Cover the terminal box of a motor that is hosed down (IP55) and opened by electricians. The box's rim is 72 x 70 mm with M4 threads at 63 x 61 mm, and a 2 mm rubber gasket on it is squeezed by 0.4 mm; live studs inside end 1 mm above the rim, and cable lugs and wires need about 15 mm of bending room over them. Knocks from tools and boots are likely, the motor's body is aluminium, and 20,000 lids are needed a year.

Knocks and an aluminium neighbour favour a metal lid, and at this volume die-cast A380 can leave the tool with its screw holes cored, so nothing needs machining.

The lid is 22.5 mm high with a 2 mm roof. Its inside is 20.5 mm deep, which leaves about 21 mm over the stud tips once it rests on the gasket.

At the foot a rim 4.5 mm high follows the box's outline and gives the gasket a land about 3.5 mm wide. Above it the walls step in by 1.5 mm and stay about 2 mm thick. The corners remain solid as screw posts 16.5 mm high. Screw heads seat there, 6 mm below the top, out of the way of knocks.

All walls are drafted, 1.5 to 3 degrees outside and 2 inside, and the 4.5 mm holes taper so that their core pins release. Four low bands cross the roof.

The part in build123d (millimetres):

```python
"""Terminal lid."""

from build123d import *

CLEAR = {3: 3.4, 4: 4.5, 6: 6.6, 8: 9}  # ISO 273
WALL = 3.5
POCKET_DRAFT = 2
BOX = (72, 70)
BOX_R = 3
BOX_SCREWS = (63, 61)
LID_H, LID_RIM, LID_POST, LID_INSET = 22.5, 4.5, 16.5, 1.5
LID_BANDS, BAND = (-19.5, -11, 11, 19.5), (52, 4.5)
LID_WALL = 2
CUT = Mode.SUBTRACT


def level(z):
    return Plane.XY.offset(z)


def corners(wide, high):
    return [(a * wide / 2, b * high / 2) for a, b in ((1, 1), (-1, 1), (-1, -1), (1, -1))]


def tapered(sketch, z0, z1, angle=0, mode=Mode.ADD, plane=Plane.XY, round_off=0):
    """Extrudes a sketch from z0 to z1; it narrows by the draft angle on the way."""
    bodies = []
    for face in sketch.faces():
        with BuildPart() as body:
            extrude(level(z0) * face, z1 - z0, dir=(0, 0, 1))
            if angle:
                draft(body.faces().filter_by(Plane.XY, reverse=True), Plane((0, 0, z0), z_dir=(0, 0, z1 - z0)), angle)
            if round_off:
                fillet(body.edges().group_by(Axis.Z)[-(z1 > z0)], round_off)
        bodies.append(plane * body.part)
    add(bodies, mode=mode)


def disc(d, z0, z1, at=((0, 0),), angle=0, mode=Mode.ADD, plane=Plane.XY):
    """Round bosses or holes from z0 to z1."""
    with BuildSketch() as section:
        with Locations(*at):
            Circle(d / 2)
    tapered(section.sketch, z0, z1, angle, mode, plane)


def block(size, radius, z0, z1, at=((0, 0),), angle=0, mode=Mode.ADD, plane=Plane.XY):
    """Pads or pockets with round corners from z0 to z1."""
    with BuildSketch() as section:
        with Locations(*at):
            RectangleRounded(*size, radius)
    tapered(section.sketch, z0, z1, angle, mode, plane)


def lid_mouth():
    with BuildSketch() as mouth:
        Rectangle(*[side - 2 * (LID_INSET + LID_WALL) for side in BOX])
        with Locations(*corners(*BOX)):
            RectangleRounded(23, 23, 6, mode=CUT)
        fillet([v for v in mouth.vertices() if min(BOX[0] / 2 - abs(v.X), BOX[1] / 2 - abs(v.Y)) < WALL], 1.5)
    return mouth.sketch


(long, high), screws = BOX, corners(*BOX_SCREWS)
post = long - BOX_SCREWS[0]
with BuildPart() as lid:
    block(BOX, BOX_R, 0, LID_POST, angle=1.5)
    with BuildSketch() as recesses:
        Rectangle(2 * long, high - 2 * post)
        Rectangle(long - 2 * post, 2 * high)
    tapered(recesses.sketch, LID_RIM, LID_H, -3, CUT)
    block((long - 2 * LID_INSET, high - 2 * LID_INSET), BOX_R, 0, LID_H, angle=1.5)
    fillet(lid.edges().group_by(Axis.Z)[-1], 1.5)
    block((2 * post - 0.5, 2 * post - 0.5), post / 2 - 0.5, LID_POST, LID_H, corners(long, high), -3, CUT)
    block(BAND, 1, LID_H, LID_H + 0.6, [(0, y) for y in LID_BANDS], 30)
    tapered(lid_mouth(), 0, LID_H - LID_WALL, POCKET_DRAFT, CUT, round_off=0.6)
    disc(CLEAR[4], LID_POST, 0, screws, -2.3, CUT)

result = lid.part
```
